On top of each shoulder of a fighting robot, a servo's plug and its lead stick out of the deck. They need a roof against blows and falls.

Datum: the waist axis where it meets the deck; x outward, y back, z up, in mm.
- A gabled boss on the deck, x 34 to 42, is 21.4 wide and 12.6 high. Its two slopes, 49.7° steep, have pilot holes for 2.9 mm tapping screws at y ±7.6, z 3.7, square to the slope.
- The plug comes up at x 48.5, 6 off the middle. Flat leads, 4.2 wide, pass in and out at front and back.
- The head, leads and a rib on the deck take the room up to x 26.25; the arm turns beyond x 78.
- One shape should serve left and right. Four a year.

Blows come from above and from both sides, so the cap is a gable that fits the boss below: 28 mm wide and 16.5 mm high before its eaves and ridge are blunted, and closed at both ends. It runs from x 26.5 to 76.75, short of the arm.

- Over the boss the roof is 2.5 mm thick and lies on its slopes. The screws go in square to them, with their heads on flat seats 0.5 mm deep.
- Beyond the boss it thins to 1.6 mm, which gives the plug more room.
- A slot 15 mm wide and 7 mm high in each eave lets leads through at front and back. With both slots alike, the cap can be turned round for the other shoulder.

PETG, printed standing on its eaves. Only the two slots need support.

The model, in OpenSCAD:

```openscad
// Shoulder cap, drawn in its place on the left shoulder: the deck, where the brief has z = 0, is at z = 152 here.

$fn = 96;
eps = 0.01;

SHOULDER_X = 79.5;
HUB_RISE = 4.75;
WALL = 2;  // end walls
SKIN = 1.6;  // the roof over the plug
TAP_FREE = 3.2;
TAP_SEAT = 6.2;
FRAME_X = SHOULDER_X - HUB_RISE + WALL;  // outer end of the cap
FRAME_TOP = 152;
// gabled caps over the shoulder servos
CAP_X = 26.5;
CAP_HALF = 14;
CAP_H = 16.5;
CAP_WALL = 2.5;
CAP_SCREW_X = 38;
CAP_SLOT = [46, 61];
CAP_BOSS = 4;  // half width of the gable that takes the screws
CAP_EAVE = 13.3;  // the eaves end blunt
CAP_RIDGE = 0.8;  // chamfer along the ridge, measured down each slope

CAP_SLOPE = atan2(CAP_H, CAP_HALF);

// Along the robot from x0 to x1: profile x and y are y and z.
module along_x(x0, x1) {
    translate([x0, 0, 0])
        rotate([90, 0, 90])
            linear_extrude(x1 - x0)
                children();
}

// Where a cap's screw bears, on the front (-1) or back (1) slope.
module at_cap_screw(way) {
    translate([CAP_SCREW_X, way * CAP_HALF * 0.68, FRAME_TOP + CAP_H * 0.32])
        rotate([-way * CAP_SLOPE, 0, 0])
            translate([0, 0, -0.5])
                children();
}

module roof() {
    eave_z = FRAME_TOP + (CAP_HALF - CAP_EAVE) * CAP_H / CAP_HALF;
    ridge_y = CAP_RIDGE * cos(CAP_SLOPE);
    ridge_z = FRAME_TOP + CAP_H - CAP_RIDGE * sin(CAP_SLOPE);
    polygon([
        [-CAP_EAVE, FRAME_TOP],
        [CAP_EAVE, FRAME_TOP],
        [CAP_EAVE, eave_z],
        [ridge_y, ridge_z],
        [-ridge_y, ridge_z],
        [-CAP_EAVE, eave_z]
    ]);
}

// The room under the roof, open at the bottom.
module gable(inset) {
    half = CAP_HALF - inset / sin(CAP_SLOPE);
    polygon([
        [-half, FRAME_TOP - eps],
        [half, FRAME_TOP - eps],
        [half, FRAME_TOP],
        [0, FRAME_TOP + half * CAP_H / CAP_HALF],
        [-half, FRAME_TOP]
    ]);
}

difference() {
    along_x(CAP_X, FRAME_X) roof();

    along_x(CAP_X + WALL, FRAME_X - WALL) gable(CAP_WALL);

    // room for the servo's plug
    along_x(CAP_SCREW_X + CAP_BOSS + 0.5, FRAME_X - WALL) gable(SKIN);

    translate([CAP_SLOT[0], -CAP_HALF, FRAME_TOP - eps])
        cube([CAP_SLOT[1] - CAP_SLOT[0], 2 * CAP_HALF, 7 + eps]);

    for (way = [1, -1])
        at_cap_screw(way) {
            translate([0, 0, -CAP_WALL])
                cylinder(d = TAP_FREE, h = CAP_WALL + eps);
            cylinder(d = TAP_SEAT + 0.6, h = 2);
        }
}
```
